Job: open and close a 40 mm carburettor throat by sliding 40 mm across it. Idle suction presses the piece on a PTFE glide with 82 N.

The cavity is 92 mm long and 48 mm high, its far end 29 mm past the throat's centre. Heights count from the spray tube's axis, which crosses the throat's centre; the glide lies 6.9 mm to one side of it, the cover 7.5 mm to the other. A 3 mm peg, on the tube's line and 23.4 mm past the throat's centre, stands 2.5 mm out of the glide. Lengths count from the slide's rear end, which touches the cavity's end when wide open.

It carries:
- a metering sleeve on the tube, 11 mm outside, grooved to 9 mm at 2.5 mm, held by a 1.5 x 12 pin
- the throttle rod, 5.9 mm, 16 mm below, reaching 20 mm in, with a 2.5 x 12 cross pin at 14 mm
- room for the rod's guide, 9.9 mm, reaching 10 mm in

When shut it must still pass 8 to 10 mm² of air, and not pump against the closed cavity. Petrol. 200 a year.

Wide open, nothing of the slide may stand in the throat, so its leading edge is a notch 8.5 mm deep, cut to the throat's own 40 mm circle. A length of 51.5 mm leaves 0.5 mm at the far end when shut. The notch then stops 1.9 mm short of the peg, and the sleeve, which stands 1.5 mm out of the notch, 0.4 mm short.

It is milled from 6061-T6 plate, lapped on both faces, then hard anodised and polished to run on PTFE. The gap is 14.4 mm and the slide 14.25 mm.

The sleeve's bore is 11.6 mm, so the sleeve floats and the glide alone takes the 82 N. That leaves 1.0 mm of wall at the thinnest, and 0.5 mm at the very ends, where the chamfers cut into it. The rod's socket is 6.5 mm, so the guide locates the rod and the slide does not.

Both pin holes go in from the cover side to a step, which stops the pins walking toward the engine; smaller holes beyond let a punch drive them out. A 2.9 mm hole passes the idle air, 6.6 mm². The rod's pin is hollow and stands over the throat when shut: its 1.5 mm bore adds 1.8 mm². The chamfer on the notch's engine-side edge leaves a crescent open to the throat, 6.3 mm long and 0.35 mm wide at its middle, which adds 1.5 mm². That makes 6.6 + 1.8 + 1.5 = 9.9 mm² in all. A 3.3 mm hole, which alone would pass 8.6 mm², would bring it to 11.8 mm², 1.8 too much. A 5 mm vent runs lengthwise and joins both ends of the cavity.

The part in CadQuery (millimetres):

```python
"""Slide. The notch's centre is the origin, and the spray tube lies on X."""

import cadquery as cq

ROD_END_X = -73
JOINT_Y = 7.5
THROAT_D = 40
CAVITY_X0 = -63
CAVITY_X1 = 29
CAVITY_H = 48
FLOOR_Y = -7.9
LEAD_IN = 0.5
GLIDE_T = 1
SLIDE_PLAY = 0.15  # 0.12 once anodised
SLIDE_T = JOINT_Y - FLOOR_Y - GLIDE_T - SLIDE_PLAY
SLIDE_Y = FLOOR_Y + GLIDE_T + SLIDE_PLAY / 2  # its engine-side face
SLIDE_H = CAVITY_H - 0.2
SLIDE_L = CAVITY_X1 - CAVITY_X0 - THROAT_D - 0.5
SLIDE_R, HORN_R = 5, 1
VENT_Z, VENT_D = 15, 5
IDLE_AIR_AT, IDLE_AIR_D = (-26, 9), 2.9  # with the rod's hollow pin and the notch's chamfer, 9.9 square mm
METER_ROOM = 11.6
METER_PIN_D, METER_PIN_AT, METER_PIN_Z = 1.5, 2.5, 5.4  # from the slide's rear end; its full width lies in the sleeve's groove
METER_PUNCH_D, ROD_PUNCH_D = 1.2, 2  # below the steps, for the punch that drives the pins out
ROD_SOCKET_D = 6.5
ROD_SOCKET_DEPTH = 20.5
ROD_Z = -16
ROD_PIN_AT = 14
BUSH_L = 10
GUIDE_L = 2 * BUSH_L
GUIDE_ROOM = 10.8
GUIDE_SEAT_L = CAVITY_X0 - ROD_END_X
GUIDE_ROOM_DEPTH = GUIDE_L - GUIDE_SEAT_L + 0.5
CROSS_PIN_D, CROSS_PIN_L = 2.5, 12
PIN_STEP_DEPTH = (SLIDE_T + CROSS_PIN_L) / 2


def across(y):
    """The workplane square to the throat at y. Sketches on it are in (x, z), and extrude toward the engine."""
    return cq.Workplane("XZ", origin=(0, y, 0))


# the notched plate
horns = cq.selectors.BoxSelector((-12, SLIDE_Y, -17), (-11, SLIDE_Y + SLIDE_T, 17))
slide = (
    across(SLIDE_Y)
    .moveTo(CAVITY_X0 + SLIDE_L / 2, 0)
    .rect(SLIDE_L, SLIDE_H)
    .extrude(-SLIDE_T)
    .edges("|Y")
    .fillet(SLIDE_R)
    .moveTo(0, 0)
    .circle(THROAT_D / 2)
    .cutThruAll()
    .edges("|Y")
    .edges(horns)
    .fillet(HORN_R)
    .faces("|Y")
    .edges()
    .chamfer(LEAD_IN)
)

# bores from the rear end
slide = (
    slide.copyWorkplane(cq.Workplane("YZ", origin=(CAVITY_X0, 0, 0)))
    .moveTo(0, 0)
    .circle(METER_ROOM / 2)
    .cutBlind(SLIDE_L)
    .moveTo(0, VENT_Z)
    .circle(VENT_D / 2)
    .cutBlind(SLIDE_L + 1)
    .moveTo(0, ROD_Z)
    .circle(GUIDE_ROOM / 2)
    .cutBlind(GUIDE_ROOM_DEPTH)
    .moveTo(0, ROD_Z)
    .circle(ROD_SOCKET_D / 2)
    .cutBlind(ROD_SOCKET_DEPTH)
)

# stepped pin holes and the idle air hole
slide = (
    slide.copyWorkplane(across(SLIDE_Y + SLIDE_T))
    .moveTo(CAVITY_X0 + ROD_PIN_AT, ROD_Z)
    .circle(CROSS_PIN_D / 2)
    .cutBlind(PIN_STEP_DEPTH)
    .moveTo(CAVITY_X0 + ROD_PIN_AT, ROD_Z)
    .circle(ROD_PUNCH_D / 2)
    .cutBlind(SLIDE_T)
    .moveTo(CAVITY_X0 + METER_PIN_AT, METER_PIN_Z)
    .circle(METER_PIN_D / 2)
    .cutBlind(PIN_STEP_DEPTH)
    .moveTo(CAVITY_X0 + METER_PIN_AT, METER_PIN_Z)
    .circle(METER_PUNCH_D / 2)
    .cutBlind(SLIDE_T)
    .moveTo(*IDLE_AIR_AT)
    .circle(IDLE_AIR_D / 2)
    .cutBlind(SLIDE_T)
)

result = slide
```
